Underneath a bench hot plate, this cover closes the case, carries the feet and holds part of the electrics. x from mid-width, y from the front, mm.
- Case underside 200 × 278.5. Side flanges, 32 wide, rest on the cover, with M4 nuts at x ±90, y 50 and 230, and 11 mm holes to clear nuts above the feet; the welded case may be 0.3 out.
- Feet with M5 screws at x ±76, y 20 and 260; up to 200 N on one.
- Relay, shedding 4 W into the cover: two M4 screws 47.6 apart along y, centred at (14, 226).
- Terminal block: one M3 screw at (54, 242).
- Protective earth: a wire from the case ends in an M4 ring terminal on a stud inside the cover, at (56, 192).
- A 3 mm pin must reach a reset button above (0, 67.5).
- A 2 mm key must reach set screws above y 148, at x −61, 0, 17 and 61.
- Cooling air enters near the front, ahead of the wiring; no opening wider than 5.
- Make 150 a year.

Flat is enough: the case's flanges stiffen the two long edges, so this is one laser cut in 1.52 mm DC01 steel, 200 × 278.5 mm, powder coated. Steel also spreads the relay's 4 W, provided its seat is masked from the coat.

Feet, relay and block fasten into clinch nuts, in holes of 6.4, 5.4 and 4.2 mm. They can all be fitted at the bench, before the cover meets the case. The four cover screws get 5 mm holes, which allow for the coat and the 0.3 mm error of the case.

Through that coat the cover screws are no reliable earth, and relay and block carry mains. The program draws only the cut sheet: an M4 × 12 weld stud must be added on the inside at (56, 192) before coating, its thread masked, and the earth wire fitted before the machine is plugged in.

Service happens with the cover in place. A 5 mm hole passes the reset pin, and four 4 mm holes pass the key, so a wired cover need not come off.

Air enters through 16 slots at an 8 mm pitch, each 40 × 4 mm, between y 8 and 48. The width keeps fingers out, and webs 4 mm wide remain between slots.

CAD program (FreeCAD, mm):

```python
"""Bottom cover."""

import FreeCAD as App
import Part
from FreeCAD import Vector

T = 1.52  # 16 gauge steel
COVER_CLEAR = {3: 3.6, 4: 5}  # in panel and covers: room for the coat and for the weldment's 0.3
CLINCH = {3: 4.2, 4: 5.4, 5: 6.4}  # clinch nut holes by thread
WIDTH = 200
DEPTH = 280
BACK_Y = DEPTH - T
COVER_SCREW_X = WIDTH / 2 - 10
BOTTOM_SCREW_Y = (50, 230)
VENT_L, VENT_W, VENT_PITCH, VENTS = 40, 4, 8, 16
BOTTOM_VENT_Y = (28,)  # middle of the slots, ahead of all wiring
FOOT_X = 76
FOOT_INSET = 20
PLATE_L = 155
HEATER_X, LEAD_HOLE = 61, 14  # heaters at mid-width and 61 to either side
PROBE_X = 17
PROBE_HOLE = 6
SET_SCREW_Y = PLATE_L / 2 - 7
CUTOUT_Y = -10
COVER_KEY_HOLE = 4  # under each set screw: the wired bottom cover stays on when a heater is changed
RESET_HOLE = 5  # in the bottom cover, under the cut-out's button
RELAY_AT = (14, 226)
RELAY_PITCH = 47.6
RELAY_TURN = 90  # its two screws lie along y
BLOCK_AT = (54, 242)


def pair(half, other=0):
    return [(-half, other), (half, other)]


HEATERS_X = (-HEATER_X, 0, HEATER_X)
RISER_HOLES = {**{x: LEAD_HOLE for x in HEATERS_X}, PROBE_X: PROBE_HOLE}
FOOT_Y = (FOOT_INSET, DEPTH - FOOT_INSET)
FEET = [p for y in FOOT_Y for p in pair(FOOT_X, y)]
BOTTOM_SCREWS = [p for y in BOTTOM_SCREW_Y for p in pair(COVER_SCREW_X, y)]


def holes(points, diameter):
    return [Part.makeCylinder(diameter / 2, T, Vector(x, y, 0)) for x, y in points]


def vents(rows):
    r = VENT_W / 2
    h = VENT_L / 2 - r
    outline = Part.Wire([
        Part.LineSegment(Vector(r, -h, 0), Vector(r, h, 0)).toShape(),
        Part.Arc(Vector(r, h, 0), Vector(0, h + r, 0), Vector(-r, h, 0)).toShape(),
        Part.LineSegment(Vector(-r, h, 0), Vector(-r, -h, 0)).toShape(),
        Part.Arc(Vector(-r, -h, 0), Vector(0, -h - r, 0), Vector(r, -h, 0)).toShape(),
    ])
    slot = Part.Face(outline).extrude(Vector(0, 0, T))
    return [
        slot.translated(Vector((i - (VENTS - 1) / 2) * VENT_PITCH, row, 0))
        for row in rows
        for i in range(VENTS)
    ]


cover = Part.makeBox(WIDTH, BACK_Y, T, Vector(-WIDTH / 2, 0, 0))
corners = [e for e in cover.Edges if e.BoundBox.ZLength > T / 2]
cover = cover.makeFillet(1.5, corners)

relay = App.Placement(Vector(*RELAY_AT, 0), App.Rotation(Vector(0, 0, 1), RELAY_TURN))
relay_holes = [relay.multVec(Vector(x, y, 0)) for x, y in pair(RELAY_PITCH / 2)]

cuts = holes(FEET, CLINCH[5])
cuts += holes(BOTTOM_SCREWS, COVER_CLEAR[4])
cuts += holes([(p.x, p.y) for p in relay_holes], CLINCH[4])
cuts += holes([BLOCK_AT], CLINCH[3])
cuts += holes([(0, PLATE_L / 2 + CUTOUT_Y)], RESET_HOLE)
cuts += holes([(x, PLATE_L / 2 + SET_SCREW_Y) for x in RISER_HOLES], COVER_KEY_HOLE)
cuts += vents(BOTTOM_VENT_Y)

result = cover.cut(cuts)
Part.show(result)
```
